Three fluorescence filter cubes ride on a microscope attachment's turret, and this is the lower half of each, 600 a year. From the mirror's centre, with x towards the lamp and z up, light enters along x and leaves downward through at least 20 mm clear, past a 25 mm filter 3.5 mm thick that a 3 mm thick M29 x 0.5 ring holds in the entry face. The upper half, 36 mm wide, meets it on the 45° plane and, past an inside corner of 4.5 mm radius at x 16, on a flat at z 16, where M2.5 screws come down 4.5 mm at x 18.5, y ±15; the turret's axis is at x -33, with a like cube every quarter turn, a motor 58 mm from that axis and a floor at z -19.5, and fingers draw the cube out along x.

The body holds a filter square to the light and closes against the upper half. It is milled from 6061-T6, threaded on the lathe and anodised dark against stray reflections. Two 22 mm bores meet at the mirror.

The entry face lies at x 21. Its stepped seat has the M29 thread, then 25.2 mm for the glass, with a shoulder 6.5 mm deep, so a 3.5 mm filter and a 3 mm ring end flush. The thread leaves 3.5 mm of wall at the sides, 2.5 mm below and 1.5 mm above. The screw holes are 5.5 mm deep and sit in the corners, outside the thread.

The front corners turn 56.5 mm from the axis and pass the motor. Chamfers of 6 mm at the back keep clear of the next cube. A ridge on each side, 3 mm proud and 19.5 mm tall, has a square rear edge for the fingers to pull on. One side has a shallow recess for a label.

The part in FreeCAD (millimetres):

```python
"""Cube body."""

import FreeCAD as App
import Part
from FreeCAD import Vector

PITCH_R = 33
HUB_R = 17
CUBE_FRONT = 21
CUBE_BACK = HUB_R - PITCH_R
CUBE_W = 36
CUBE_BOTTOM = -17
CUBE_SPLIT = 16
CUBE_TOP = 21.5
CUBE_CHAMFER = 6
CUBE_R = 1.5
SPLIT_R = 4.5
CLEAR_D = 22
GRIP, GRIP_Z, CUBE_LABEL, CUBE_LABEL_AT = (10, 14.5, 3), (-11, 8.5), (11, 6, 0.3), (2, -12.5)
CUBE_SCREWS = [(18.5, 15), (18.5, -15)]
FILTER_D = 25
FILTER_T = 3.5
RING_D = 29
RING_PITCH = 0.5
RING_T = 3
FILTER_SEAT = [(RING_D, RING_T + 0.5), (RING_D - RING_PITCH, RING_T + 1.5), (FILTER_D + 0.2, RING_T + FILTER_T)]  # thread, its core, the glass


def holes(shape, place, points, d, depth):
    """Holes into the face that `place` lies on."""
    for x, y in points:
        hole = Part.makeCylinder(d / 2, depth, Vector(x, y, -depth))
        hole.Placement = place
        shape = shape.cut(hole)
    return shape


def level(z):
    return App.Placement(Vector(0, 0, z), App.Rotation())


def edges_at(shape, *middles):
    """The edges with their middles at these points."""
    return [e for e in shape.Edges if any((e.CenterOfMass - Vector(*m)).Length < 1e-3 for m in middles)]


def prism(points, direction):
    return Part.Face(Part.makePolygon(points + points[:1])).extrude(direction)


def filter_seat(shape, place, through):
    """Thread for a retaining ring, and under it the seat of a 25 mm filter."""
    for d, depth in (*FILTER_SEAT, (CLEAR_D, through)):
        shape = holes(shape, place, [(0, 0)], d, depth)
    return shape


def cube_half(profile):
    half = Part.makeBox(CUBE_FRONT - CUBE_BACK, CUBE_W, CUBE_TOP - CUBE_BOTTOM, Vector(CUBE_BACK, -CUBE_W / 2, CUBE_BOTTOM))
    z = (CUBE_BOTTOM + CUBE_TOP) / 2
    half = half.makeChamfer(CUBE_CHAMFER, edges_at(half, (CUBE_BACK, -CUBE_W / 2, z), (CUBE_BACK, CUBE_W / 2, z)))
    half = half.makeFillet(CUBE_R, edges_at(half, (CUBE_FRONT, -CUBE_W / 2, z), (CUBE_FRONT, CUBE_W / 2, z)))
    return half.common(profile)


corners = [(CUBE_BACK, CUBE_BOTTOM), (CUBE_FRONT, CUBE_BOTTOM), (CUBE_FRONT, CUBE_SPLIT), (CUBE_SPLIT, CUBE_SPLIT), (CUBE_BACK, CUBE_BACK)]
profile = prism([Vector(x, -CUBE_W, z) for x, z in corners], Vector(0, 2 * CUBE_W, 0))
profile = profile.makeFillet(SPLIT_R, edges_at(profile, (CUBE_SPLIT, 0, CUBE_SPLIT)))

body = cube_half(profile)

back, front, high = GRIP
corners = [(back, CUBE_W / 2), (front, CUBE_W / 2), (front - high, CUBE_W / 2 + high), (back, CUBE_W / 2 + high)]
grip = prism([Vector(x, y, GRIP_Z[0]) for x, y in corners], Vector(0, 0, GRIP_Z[1] - GRIP_Z[0]))
body = body.fuse([grip, grip.mirror(Vector(0, 0, 0), Vector(0, 1, 0))]).removeSplitter()

# recess for the label
length, height, depth = CUBE_LABEL
x, z = CUBE_LABEL_AT
label = Part.makeBox(length, depth, height, Vector(x - length / 2, CUBE_W / 2 - depth, z - height / 2))
label = label.makeFillet(1.4, [e for e in label.Edges if abs(e.Length - depth) < 1e-3])
body = body.cut(label)

front_face = App.Placement(Vector(CUBE_FRONT, 0, 0), App.Rotation(Vector(1, 1, 1), 120))  # x along y, z along x
body = filter_seat(body, front_face, CUBE_FRONT + CLEAR_D / 2)
body = holes(body, level(CUBE_SPLIT), [(0, 0)], CLEAR_D, CUBE_SPLIT - CUBE_BOTTOM)
body = holes(body, level(CUBE_SPLIT), CUBE_SCREWS, 2.5, 5.5)

result = body
Part.show(result)
```
